The rig's centre boom carries its work head between two side plates. Design the plate; x points forward and z up from the pin in the boom's nose.

- At (0, 0) a welded boss 120 mm across turns on that pin.
- At (−185, −1,110) a 60 mm pin takes the levelling cylinder, which pushes with up to 503 kN.
- The turret's flange lies at z = −860, centred on x = 1,360. It needs support for 165 mm ahead and behind.
- A valve shelf lies at z = −920, around x = 690.
- A tilt sensor needs two M6 bolts, 50 mm apart upright, at (80, −455).

The plates stand 218 mm apart over their outer faces, with cross plates between. The load is 3 t, up to 2.23 m from the turret's axis, which turns 60° either way. Sixty a year.

The plate is an L: a neck down from the nose pin, and an arm forward under the turret. The arm is 295 mm deep and steps up to 355 mm below the flange. A hollow of 120 mm radius eases the inner corner.

A turret slewed by 60° twists the head with 29.4 × 2.23 × sin 60° = 57 kNm. In the neck this pulls on one plate and pushes on the other, 202 mm apart, with 281 kN. The neck is 255 mm wide and 16 mm thick, so that is 69 MPa, on top of the weight and the bending.

The cylinder's pin sets the material. Half of 503 kN bears on a 60 × 16 mm bore: 262 MPa, coming and going with every load. Wear steel 450 HB keeps that bore round without a welded-on ring.

The boss hole is 120.4 mm, which lets the boss slide in for welding.

The model, in CadQuery:

```python
"""Centre head cheek."""

import math
import cadquery as cq

Z = cq.Vector(0, 0, 1)

WELD_GAP = 0.4  # on the diameter of a hole that a boss is welded into
CLEAR = {4: 4.5, 6: 6.6, 8: 9, 10: 11, 12: 13.5, 16: 17.5, 20: 22, 24: 26}  # ISO 273 medium
LEVEL_PIN = 60
FOOT_BOSS = 120
SLEW_HEIGHT = 110
FLANGE_PLATE = 20
HEAD_CHEEK = 16
HEAD_FRONT = 145
CENTRE_LEVEL_BASE = (-185, -1110)
SLEW_SEAT = SLEW_HEIGHT / 2 + FLANGE_PLATE  # from a slew drive's middle to the back of its flange
BEAM_NOSE = 165
CENTRE_TURRET = (1360, 0, -785)
CENTRE_BOTTOM = -1215
CENTRE_TOP = -920
SENSOR_BOLTS = [(0, -25), (0, 25)]
TILT_SENSOR_AT = (80, -455)


def belt(plane, nodes):
    """The outline of a belt laid anticlockwise through corners (x, y) and round circles (x, y, r); r < 0 is hollow.

    The first node is a corner."""
    nodes = [(cq.Vector(n[0], n[1], 0), n[2] if len(n) > 2 else 0) for n in nodes]
    spans = list(zip(nodes, nodes[1:] + nodes[:1]))
    normals = []
    for (a, r), (b, s) in spans:
        way, lean = (b - a).normalized(), (r - s) / (b - a).Length
        normals.append(way * lean + way.cross(Z) * math.sqrt(1 - lean ** 2))
    start = nodes[0][0]
    wire = cq.Workplane(plane).moveTo(start.x, start.y)
    for k, ((a, r), (b, s)) in enumerate(spans):
        if r:
            middle = a + (normals[k - 1] + normals[k]).normalized() * r
            end = a + normals[k] * r
            wire = wire.threePointArc((middle.x, middle.y), (end.x, end.y))
        if k < len(spans) - 1:
            end = b + normals[k] * s
            wire = wire.lineTo(end.x, end.y)
    return wire.close()


x, _, z = CENTRE_TURRET
sensor_holes = [(u + TILT_SENSOR_AT[0], v + TILT_SENSOR_AT[1]) for u, v in SENSOR_BOLTS]

result = (
    belt("XZ", [
        (-200, CENTRE_BOTTOM),
        (x + BEAM_NOSE, CENTRE_BOTTOM),
        (x + BEAM_NOSE, z - SLEW_SEAT),
        (x - 180, z - SLEW_SEAT),
        (x - 240, CENTRE_TOP),
        (HEAD_FRONT + 120, CENTRE_TOP + 120, -120),
        (HEAD_FRONT, -100),
        (0, 0, 110),
        (-110, -640),
        (*CENTRE_LEVEL_BASE, 70),
    ])
    .pushPoints([(0, 0)]).circle((FOOT_BOSS + WELD_GAP) / 2)
    .pushPoints([CENTRE_LEVEL_BASE]).circle(LEVEL_PIN / 2)
    .pushPoints(sensor_holes).circle(CLEAR[6] / 2)
    .extrude(HEAD_CHEEK / 2, both=True)
)
```
